Needed: 100,000 a year of the outer cover for a mower's front wheel. It hides the wheel's core, keeps clippings out and carries a centre cap. The wheel turns at 45 rpm in wet grass and sun, and scrapes along kerbs.

Measured inward from the wheel's outer plane, on the wheel's axis:
- The tyre leaves an opening 194.6 mm across. Behind it the core has a shelf at 3 mm depth, outside 188 mm diameter.
- Inside that shelf the core's flat web lies at 10.5 mm depth.
- Four M4 screws on a 32 mm circle clamp the cover and the web to the hub.
- A fixed stub, 12 mm across, comes through the middle to 6 mm depth and must not be touched.
- The cap is 48 mm across and 7.5 mm high and must not stand out. Its four hooks, 7 mm wide, lie midway between the screws and grip behind a 2.5 mm floor.

The cover has to reach two levels of the core, a shelf 3 mm deep and a web 10.5 mm deep, and stay flush outside. I mould it in ASA, which keeps its black surface in sunlight.

The plate is 194 mm across and 2.5 mm thick, with 0.3 mm to the tyre all round. Its rim rests on the shelf. A pocket 8 mm deep brings a 2.5 mm floor down on to the web, so the wheel's own four screws hold the cover and it needs none of its own. The cap sits 0.5 mm below the outer plane, safe from kerbs.

The pocket is a five-armed star. Its walls lean at about 45°, so they draw easily and brace the thin plate out to 86 mm radius. The floor stays flat to 46 mm radius, well outside the cap.

The middle hole is 14 mm, 1 mm clear of the fixed stub. Four slots, 7.8 mm wide, pass the cap's hooks.

The model, in build123d:

```python
"""Wheel face."""

import math
from build123d import *

WALL, THICK = 2.5, 3  # plate and floor; depth of the rim
CUT = Mode.SUBTRACT
SMALL, MEDIUM, LARGE = 2.9, 3.5, 4.2  # thread-forming screws
CLEAR = {SMALL: 3.3, MEDIUM: 4, LARGE: 4.7, 3: 3.4, 4: 4.5, 5: 5.5}


def polar(r, angle, x=0, y=0):
    return (x + r * math.cos(math.radians(angle)), y + r * math.sin(math.radians(angle)))


FACE_R = 97
STAR_DEPTH = 8
STAR_MOUTH = ((86, 94, 5), (86.5, 73.5, 5), (54, 67, 4))  # one of five arms: radius, angle, corner
STAR_FLOOR = ((78, 89.5, 3), (78.5, 77.5, 3), (46, 73.5, 3))
CAP_R = 24
CAP_HOOKS = 4
HOOK_W = 7
HOOK_T = 1.1
WHEEL_BOLT_R = 16
WHEEL_BOLTS = 4
CAP_SEAL = (12, 19, 3)


def outline(points):
    """A flat face through (u, v) or (u, v, corner radius)."""
    face = Face(Wire.make_polygon([p[:2] for p in points]))
    for u, v, radius in (p for p in points if len(p) > 2):
        face = face.fillet_2d(radius, [face.vertices().sort_by_distance((u, v, 0))[0]])
    return face if face.normal_at().Z > 0 else -face


def pad(x0, x1, y0, y1, r, z=0):
    return Pos(0, 0, z) * outline([(x0, y0, r), (x1, y0, r), (x1, y1, r), (x0, y1, r)])


def lofted(faces):
    return Solid.make_loft([f.outer_wire() for f in faces], ruled=True)


def hook_slots(z, deep):
    """Slots that the centre cap's hooks pass."""
    return [Rot(0, 0, 45 + 360 * k / CAP_HOOKS) * Solid.extrude(pad(CAP_R - HOOK_T - 1.4, CAP_R + 0.05, -HOOK_W / 2 - 0.4, HOOK_W / 2 + 0.4, 0.3, z), (0, 0, -deep)) for k in range(CAP_HOOKS)]


def star(arm, z, grow=0.0):
    """Five blunt arms, all swept the same way."""
    corners = [Vector(polar(r, a - 72 * k)) for k in range(5) for r, a, _ in arm]
    moved = []
    for k, p in enumerate(corners):
        a, b = (Vector(0, 0, 1).cross(leg.normalized()) for leg in (p - corners[k - 1], corners[(k + 1) % len(corners)] - p))
        q = p + (a + b) * (grow / (1 + a.dot(b)))
        moved.append((q.X, q.Y, arm[k % 3][2] + grow * (-1 if k % 3 == 2 else 1)))
    return Pos(0, 0, z) * outline(moved)


with BuildPart() as face:
    with BuildSketch(Plane.XZ):
        add(outline([(0, 0), (FACE_R - 0.7, 0), (FACE_R, -0.7), (FACE_R, -THICK), (FACE_R - WALL, -THICK), (FACE_R - WALL - 0.1, -WALL), (0, -WALL)]))
    revolve(axis=Axis.Z)
    add(lofted([star(STAR_MOUTH, -WALL, 1.2), star(STAR_FLOOR, -STAR_DEPTH - WALL, 1.2)]))
    add(lofted([star(STAR_MOUTH, 0), star(STAR_FLOOR, -STAR_DEPTH)]), mode=CUT)
    with Locations((0, 0, -STAR_DEPTH)):
        Hole(CAP_SEAL[0] / 2 + 1, WALL)
        with PolarLocations(WHEEL_BOLT_R, WHEEL_BOLTS):
            Hole(CLEAR[4] / 2, WALL)
    add(hook_slots(-STAR_DEPTH, WALL), mode=CUT)

result = face.part
```
